Front door of a drone's battery box, opened by hand at every battery change. Datum: middle of the box's width, underside of its floor, front edges of its walls.

- Walls' outer faces at ±38 mm. They and the floor end at the front plane.
- The roof, 58 to 60 mm up, has a lip 32 mm wide that stands 6 mm forward. A slot in it, 17 mm wide and 2.7 deep from the front plane, holds the door's top.
- A threaded bar, 6 mm high, 10 deep and 71.6 long, belongs on the door's back and lies on the floor, 2 mm up. Thumb screws through the walls hold it. Its height on the door must be exact.
- The hub's underside is at 65 mm, with screw ends down to 62 at 12.5 mm either side.
- The battery may push forward with 27 N at mid-height.
- 30 a year.

The door hooks in at the top and is screwed at the bottom, so it needs no hinge. A tab 14 mm wide goes up through the lip's slot. Notches 5.5 mm deep on either side of it straddle the lip and stop 2.5 mm below it, which gives the door room to be lifted and tilted as its foot swings in.

It is routed from 2 mm carbon plate, back up, because the only feature with a depth is there: a groove 6.1 mm wide and 0.5 deep that sets the bar's height for bonding.

The door is 80 mm wide, so it covers both walls with 2 mm to spare. It is 61 mm high, which puts the tab 1 mm above the roof and still under the screw ends. Between tab and bar, 27 N bends it by about 365 N mm, or 7 MPa over the full width.

The part in OpenSCAD (millimetres):

```openscad
// Box door. The pack goes in from the front, since the rear leg stands behind the box. y is up, with the underside of the box's floor at y = FLOOR_Z = -78.5, and z = SHEET is the door's back, which lies on the front plane.

$fn = 96;

SHEET = 2;
CORNER = 1.3; // inside corners of routed pieces
CLAMP_H = 11.5;
PLATE_FACE = CLAMP_H + SHEET;
SEAT_PLAY = 0.1;
BOX_H = 56;
BOX_GAP = 5; // the hub screws' ends stay clear of the box as the clamps settle
ROOF_Z = -PLATE_FACE - BOX_GAP - SHEET;
FLOOR_Z = ROOF_Z - BOX_H - SHEET;
DOOR_W = 80;
DOOR_TOP = ROOF_Z + SHEET + 1;
DOOR_PLAY = 0.2;
DOOR_TAB_W = 14;
DOOR_LIFT = 2.5;
LIP_W = 32;
DOOR_BAR_H = 6;
REBATE = 0.5;
LATCH_Z = FLOOR_Z + SHEET + DOOR_BAR_H / 2;

notch = LIP_W / 2 + CORNER + DOOR_PLAY - DOOR_TAB_W / 2;
eps = 0.01;

module rounded_rectangle(w, h, r) {
    offset(r = r)
        square([w - 2 * r, h - 2 * r], center = true);
}

module door_outline() {
    difference() {
        translate([-DOOR_W / 2, FLOOR_Z])
            square([DOOR_W, DOOR_TOP - FLOOR_Z]);
        for (side = [-1, 1])
            translate([side * (DOOR_TAB_W + notch) / 2, DOOR_TOP])
                rounded_rectangle(notch, 2 * (DOOR_TOP - ROOF_Z + DOOR_LIFT), CORNER);
    }
}

module door() {
    difference() {
        linear_extrude(height = SHEET)
            door_outline();
        translate([-DOOR_W / 2 - eps, LATCH_Z - (DOOR_BAR_H + SEAT_PLAY) / 2, SHEET - REBATE])
            cube([DOOR_W + 2 * eps, DOOR_BAR_H + SEAT_PLAY, REBATE + eps]);
    }
}

door();
```
